- 200,000 a year, for a table-top solar toy rebuilt by children.
- The piece holds a small drive unit, or a freely circling arm, above a stand.
- Datum: the stand's top face, z up.
- Below: a 6 mm socket, 7.5 mm deep, gripping from 4.8 mm down.
- Above, first use: the drive unit's underside rests at z = 116. It has a 3 mm socket, 5.5 mm deep, gripping from 1.7 mm up.
- Above, second use: the arm has a cup whose roof must hang at z = 121.4. The cup's top 0.7 mm is a hole about 1.2 mm across; below z = 119.9 it is at least 3.6 mm across. The arm must turn with very little friction.
- Two wires of 1.1 mm climb from stand to top, out of the way.
- Loads: about 30 g on top; up to 40 N downward when pieces are pushed on.

The top has to be a gripping peg for one use and a pivot for the other. I make it a 3 mm peg, 4.4 mm tall, with a rounded pip 1 mm across on its end. The drive unit grips the peg. The arm hangs on the pip alone, so its friction acts at half a millimetre or less.

At the foot, a 6 mm plug 7.2 mm long goes into the stand, and a 10 mm collar takes the downward push.

The shaft between swells from 7.4 to 11 mm across and tapers to 6 mm. Its back is open, so the wires lie inside, and the mould's core forms the whole channel without a slide. An open channel twists and spreads easily. Four ribs tie its walls against spreading. They hardly stiffen it against twist, but the drive unit turns on its peg long before a twist could harm the mast. Each rib has a notch 2.6 mm wide, enough for two wires side by side.

ABS, injection moulded, is tough enough for repeated pushing and pulling.

The model, in FreeCAD:

```python
"""Mast."""

from math import radians, tan

import FreeCAD as App
import Part
from FreeCAD import Vector

DRAFT = 1
PEG = 3.0
LEAD_IN = 0.3
MAST_PLUG_D = 6.0
MAST_PLUG_L = 7.2
MAST_COLLAR, MAST_L, MAST_TIP_L = (10.0, 1.2), 116.0, 5.4
MAST_PIP = (1.0, 1.0)  # diameter and height of the round pip on which the arm turns
MAST_RADII = [(1.2, 3.7), (30, 5.1), (58, 5.5), (88, 4.8), (116, 3.0)]
MAST_BACK, MAST_WALL, MAST_RIBS, WIRE_NOTCH = 1.8, 1.7, (22, 46, 70, 94), (2.6, 2.4)

ORIGIN, Y, Z = Vector(0, 0, 0), Vector(0, 1, 0), Vector(0, 0, 1)


def block(x0, x1, y0, y1, z0, z1):
    """A box between these limits."""
    return Part.makeBox(x1 - x0, y1 - y0, z1 - z0, Vector(x0, y0, z0))


def round_peg(z, length, d, r):
    """An upright peg with its top edge rounded."""
    part = Part.makeCylinder(d / 2, length, Vector(0, 0, z))
    top = max(part.Edges, key=lambda e: e.CenterOfMass.z)
    return part.makeFillet(r, [top])


def across(points, y0, y1):
    """An outline in x and z, extruded from y0 to y1."""
    corners = [Vector(x, y0, z) for x, z in points]
    outline = Part.makePolygon(corners + corners[:1])
    return Part.Face(outline).extrude(Vector(0, y1 - y0, 0))


def swell(inset):
    """Half the mast's outline, in the YZ plane."""
    points = [Vector(0, r - inset, z) for z, r in MAST_RADII]
    curve = Part.BSplineCurve()
    curve.interpolate(points)
    sides = Part.makePolygon([points[-1], Vector(0, 0, MAST_L), Vector(0, 0, MAST_RADII[0][0]), points[0]])
    return Part.Face(Part.Wire([curve.toShape()] + sides.Edges))


# the open back, in which the wires climb
half = swell(MAST_WALL)
front = half.revolve(ORIGIN, Vector(0, 0, -1), 180)
side = half.extrude(Vector(-7, 0, 0))
channel = front.multiFuse([side, side.mirror(ORIGIN, Y)]).removeSplitter()
for z in (MAST_COLLAR[1] + 0.3, *MAST_RIBS, MAST_L - 0.4):
    channel = channel.cut(
        across([(-MAST_BACK - 6, z - 0.45), (6, z - 0.75), (6, z + 0.75), (-MAST_BACK - 6, z + 0.45)], -7, 7)
    )
notch = block(-7, WIRE_NOTCH[1] - MAST_BACK, -WIRE_NOTCH[0] / 2, WIRE_NOTCH[0] / 2, MAST_RIBS[0] - 2, MAST_RIBS[-1] + 2)
channel = channel.fuse(notch).removeSplitter()

# the outline starts at the back, so that the seam falls in the part cut away
mast = swell(0).rotated(ORIGIN, Z, 90).revolve(ORIGIN, Z, 360)
mast = mast.cut(block(-10, -MAST_BACK, -10, 10, 0, MAST_L + 1))
mast = mast.cut(channel)

# the collar, with draft from the parting
d, h = MAST_COLLAR
collar = Part.makeCylinder(d / 2, h + 0.1).common(
    across([(-d, 0.12), (0, 0), (d, 0.12), (d, h - 0.02), (0, h + 0.1), (-d, h - 0.02)], -d, d)
)

# the plug, with a lead-in at its tip
plug = Part.makeCylinder(MAST_PLUG_D / 2, MAST_PLUG_L + 0.5 - LEAD_IN, Vector(0, 0, 0.5), Vector(0, 0, -1))
lead_in = Part.makeCone(
    MAST_PLUG_D / 2, MAST_PLUG_D / 2 - LEAD_IN * 0.6, LEAD_IN, Vector(0, 0, LEAD_IN - MAST_PLUG_L), Vector(0, 0, -1)
)
mast = mast.multiFuse([collar, plug, lead_in]).removeSplitter()

# the pocket in the plug, narrowing inward by the draft
sections = []
for x, less in ((-4, 0), (1.2, 5.2 * tan(radians(DRAFT)))):
    y = 1.3 - less
    z0, z1 = 1.1 - MAST_PLUG_L + less, -1.1 - less
    sections.append(
        Part.makePolygon([Vector(x, -y, z0), Vector(x, y, z0), Vector(x, y, z1), Vector(x, -y, z1), Vector(x, -y, z0)])
    )
mast = mast.cut(Part.makeLoft(sections, True, True))

pip_d, pip_h = MAST_PIP
tip = round_peg(MAST_L, MAST_TIP_L - pip_h, PEG, PEG / 2 - LEAD_IN)
pip = round_peg(MAST_L, MAST_TIP_L, pip_d, 0.4 * pip_d)
mast = mast.fuse(tip.fuse(pip)).removeSplitter()

result = mast
Part.show(result)
```
